The front of an air-cooled scroll pump needs a cover that carries its fan and guides the air. Depth z runs forward from the scroll's joint face; angles run anticlockwise from the right, seen from the front.
- Mount on two M6 threaded bosses at radius 73 mm, 99° and 279°, z = 68.
- Carry a fan, 120 x 120 x 25 mm and 160 g, by holes on a 105 mm square, front face at z = 100. Keep fingers out, and blown air from returning to the intake.
- Let air out rearward round the scroll's flange, radius 96, and down into a trough in the base. The base begins 76 mm below the axis and reaches z = 9.5. Only its two fixing lugs, from 60 mm either side of the middle and 131 or more below the axis, reach z = 25.
- Clear a 62 mm knob (axis at 135°, z = 42) and a 40 mm exhaust flange (180°, z = 38). Both come off first.
- Secure the fan's lead, and cover its plug. It goes to an M8 socket in the middle of the base's front, 119 mm below the axis.
- The scroll reaches an estimated 70 °C.
- Limits: bay wall at z = 160, floor 145 below the axis.
- 3,000 a year.

Air decides the shape. It enters a grille of 6 mm slots, narrow enough to stop a finger. A short ring between grille and fan closes the way back round the fan's frame. At the rim the inside radius is about 103.5, so a 7.5 gap round the 96 flange sends air along the housing. A chin below the round body leads the rest to the base's trough, and is notched to clear the base's front by 2. It narrows to about 115 at its foot, to pass between the lugs, which are 120 apart, and covers the plug.

The cover is injection moulded in PA6-GF30, stiff enough at 70 °C to carry the fan on a 3 mm wall. Four bosses take the fan's tapping screws, and one in the chin takes a tie saddle for its lead. Two deep wells bring the M6 heads down to 3 mm floors on the scroll's bosses.

The knob's opening is 66 wide, about 2 clear all round, and lies across the mould's pull, so it needs a side core. The 47 exhaust opening points another way. It is milled, which saves a second core.

The model, in build123d:

```python
"""Fan cover."""

from functools import cache
from math import cos, radians, sin, sqrt, tan
from build123d import *

FRONT_L = 120
REAR_Y = 260
BOSS_H = 68
BALLAST_ANGLE = 135
BALLAST_Z = 42
EXHAUST_Y = REAR_Y - 298
FILM_T = 0.5
COVER = [(0, FRONT_L), (26, FRONT_L, 60), (63, 115.8, 10), (72.5, 119, 8), (90.2, 107, 22), (91.4, 77, 30), (103.3, 60, 30), (106.5, 0)]
COVER_WALL, COVER_BOLT_R, COVER_BOLT_ANGLE, BADGE_D, KNOB_HOLE, EXHAUST_HOLE = 3, 73, 99, 46, 66, 47
GRILLE_R, GRILLE_PITCH, GRILLE_W, SPOKE_W, NOTCH_Z, NOTCH_Y = 28.3, 9.2, 6, 3.2, 11.5, -74
CHIN_X, CHIN_Y, COLLAR_FACE = (68, 57), -134, 98
BUMP, BUMP_ANGLE, HOOD, HOOD_ANGLE = (79, 20), 82, (16, 93), 138  # offset from the axis, radius
FAN = 120
FAN_HOLES = 105
FAN_Z = 100
SADDLE_BOSS = 6.5
CHIN_SADDLE, CHIN_PILOT = (25, -105, 48), (2.4, 9)


def polar(r, angle):
    return r * cos(radians(angle)), r * sin(radians(angle))


def ring_of(r, count, start=0):
    return [polar(r, start + 360 * i / count) for i in range(count)]


def slope(angle):
    return tan(radians(angle))


def outline(points):
    """A face from corners (x, y) or (x, y, radius)."""
    face = Face(Wire.make_polygon([p[:2] for p in points]))
    for x, y, r in (p for p in points if len(p) > 2):
        face = face.fillet_2d(r, [face.vertices().sort_by_distance((x, y, 0))[0]])
    return face if face.normal_at().Z > 0 else -face


def spin(points, plane=Plane.XZ, mode=Mode.ADD):
    """Revolves a profile of (radius, length) about the plane's upright axis."""
    revolve(plane * outline(points), Axis(plane.origin, plane.y_dir), mode=mode)


def prism(face, plane, amount, taper=0, mode=Mode.ADD):
    extrude(plane * face, amount, dir=plane.z_dir, taper=taper, mode=mode)


def boss(at, along, d, length, draft=0, mode=Mode.ADD):
    """A round boss that is d across at its face and grows toward its root."""
    plane = Plane(at, z_dir=along)
    add(Solid.make_cone(d / 2, d / 2 + length * slope(draft), length, plane) if draft else Solid.make_cylinder(d / 2, length, plane), mode=mode)


def holes(places, along, d, depth, point=False):
    profile = [(0, 0), (d / 2, 0), (d / 2, depth), (0, depth + point * d / 2 * slope(20))]
    tool = Solid.revolve(Plane.XZ * outline(profile), 360, Axis.Z)
    add([Plane(p, z_dir=along) * tool for p in places], mode=Mode.SUBTRACT)


def at_z(places, z):
    return [(x, y, z) for x, y in places]


UP = (0, 0, 1)
DOWN = (0, 0, -1)
FORE = (0, -1, 0)
COVER_BOLTS = ring_of(COVER_BOLT_R, 2, COVER_BOLT_ANGLE)
FAN_BOLTS = ring_of(FAN_HOLES / sqrt(2), 4, 45)
BALLAST = Plane((0, 0, BALLAST_Z), UP, (*polar(1, BALLAST_ANGLE), 0))  # in scroll and cover: z outward, x to the fan
EXHAUST = Plane((0, 0, -EXHAUST_Y), UP, (-1, 0, 0))


@cache
def cover_body(inset):
    """The cover's outside, or with an inset the room within it."""
    skin = outline([*COVER[1:-1], (COVER[-1][0] + 10 * slope(3), -10), (-10, -10), (-10, FRONT_L)])
    skin = Face(skin.outer_wire().offset_2d(-inset)) if inset else skin
    with BuildPart() as chin:
        low = CHIN_Y + inset
        prism(outline([(-40, 0), (-40, 90 - inset * 1.1), (low + 1, 49 - inset * 0.65, 32 - inset), (low, 0)]), Plane.YZ.offset(-70), 140)
        half = CHIN_X[0] - inset, CHIN_X[1] - inset
        prism(outline([(-half[0], -50), (-half[1], -140), (half[1], -140), (half[0], -50)]), Plane.XY, 95, 1.2, Mode.INTERSECT)
        fillet(edges().filter_by(lambda e: abs(e.center().X) > 50 and e.center().Y < -55 and e.center().Z > 5), 11 - inset)
    with BuildPart() as part:
        revolve(Plane.XZ * (skin & outline([(0, 0), (120, 0), (120, 130), (0, 130)])), Axis.Z)
        add(chin.part)
        fillet(edges(Select.NEW).filter_by(lambda e: e.center().Z > 1), 9 + inset)
        with Locations(polar(BUMP[0], BUMP_ANGLE)):  # bump over the top of the scroll
            bump = Cone(BUMP[1] + 0.6 - inset, BUMP[1] - inset, 34 - inset, align=(Align.CENTER, Align.CENTER, Align.MIN), mode=Mode.PRIVATE)
        add(Pos(0, 0, 54) * bump.fillet(8 - inset, bump.edges().sort_by(Axis.Z)[-1:]))
        spin([(0, 0), (HOOD[1] - inset, 0), (HOOD[1] - 0.8 - inset, 19 - inset / 3, 8 - inset), (HOOD[1] - 10 - inset, 32 - inset / 3), (0, 32 - inset / 3)],
             Plane((*polar(HOOD[0], HOOD_ANGLE), 0), (1, 0, 0), FORE))  # hood behind the knob
    return part.part


def knob_opening():
    flared = outline([(0, 80), (KNOB_HOLE / 2 - 0.4, 80), (KNOB_HOLE / 2, 100), (KNOB_HOLE / 2 + 6, 111), (0, 111)])
    return BALLAST * Solid.revolve(Plane.XZ * flared, 360, Axis.Z)


def cover_notch():
    return Solid.extrude(Plane.YZ.offset(-120) * outline([(NOTCH_Y + 0.5, -5), (NOTCH_Y, NOTCH_Z, 5), (-140, NOTCH_Z), (-140, -5)]), (240, 0, 0))


@cache
def cover_moulding():
    with BuildPart() as inner:
        for x, y in COVER_BOLTS:
            boss((x, y, BOSS_H), UP, 17.5, 50, 0.8)
        for x, y in FAN_BOLTS:
            boss((x, y, FAN_Z), UP, 8.5, 18, 1)
        boss(CHIN_SADDLE, UP, SADDLE_BOSS, 15, 1)
        spin([(59.6, FAN_Z), (61, FAN_Z), (61.4, 116), (59.2, 116)])  # duct to the fan
        add(cover_body(COVER_WALL / 2), mode=Mode.INTERSECT)
    with BuildSketch(Plane.XY.offset(110)) as grille:
        for i in reversed(range(4)):
            Circle(GRILLE_R + i * GRILLE_PITCH + GRILLE_W / 2)
            Circle(GRILLE_R + i * GRILLE_PITCH - GRILLE_W / 2, mode=Mode.SUBTRACT)
        with PolarLocations(0, 4, angular_range=180):
            Rectangle(FAN + 10, SPOKE_W, mode=Mode.SUBTRACT)
        fillet(vertices().filter_by(lambda v: abs(v.Y) > 0.1), 1.5)
    with BuildPart() as part:
        add(cover_body(0))
        spin([(0, 84), (KNOB_HOLE / 2 + 4.5, 84), (KNOB_HOLE / 2 + 3.5, COLLAR_FACE, 1.5), (0, COLLAR_FACE)], Plane(BALLAST.origin, BALLAST.x_dir, -BALLAST.y_dir))  # collar round the knob
        add([cover_body(COVER_WALL), cover_notch()], mode=Mode.SUBTRACT)
        add(knob_opening(), mode=Mode.SUBTRACT)
        add(inner.part)
        extrude(grille.sketch, 12, mode=Mode.SUBTRACT)
        for x, y in COVER_BOLTS:
            boss((x, y, BOSS_H + COVER_WALL), UP, 12.8, 50, 0.8, Mode.SUBTRACT)
        holes(at_z(COVER_BOLTS, BOSS_H), UP, 6.6, COVER_WALL)
        for x, y in FAN_BOLTS:
            boss((x, y, FAN_Z + 14), DOWN, 3.3, 14, 0.5, Mode.SUBTRACT)
        boss(Vector(CHIN_SADDLE) + (0, 0, CHIN_PILOT[1]), DOWN, *CHIN_PILOT, 0.5, Mode.SUBTRACT)
        prism(badge_outline(0.2), Plane.XY.offset(FRONT_L - FILM_T), FILM_T, mode=Mode.SUBTRACT)
    return part.part


def badge_outline(play):
    with BuildSketch() as badge:
        Circle(BADGE_D / 2 + play)
        with Locations((0, -BADGE_D / 2)):  # notch that sets it upright
            SlotCenterToCenter(3, 4 - 2 * play, rotation=90, mode=Mode.SUBTRACT)
    return badge.face()


with BuildPart() as part:
    add(cover_moulding())
    holes([EXHAUST.offset(85).origin], EXHAUST.z_dir, EXHAUST_HOLE, 30)

result = part.part
```
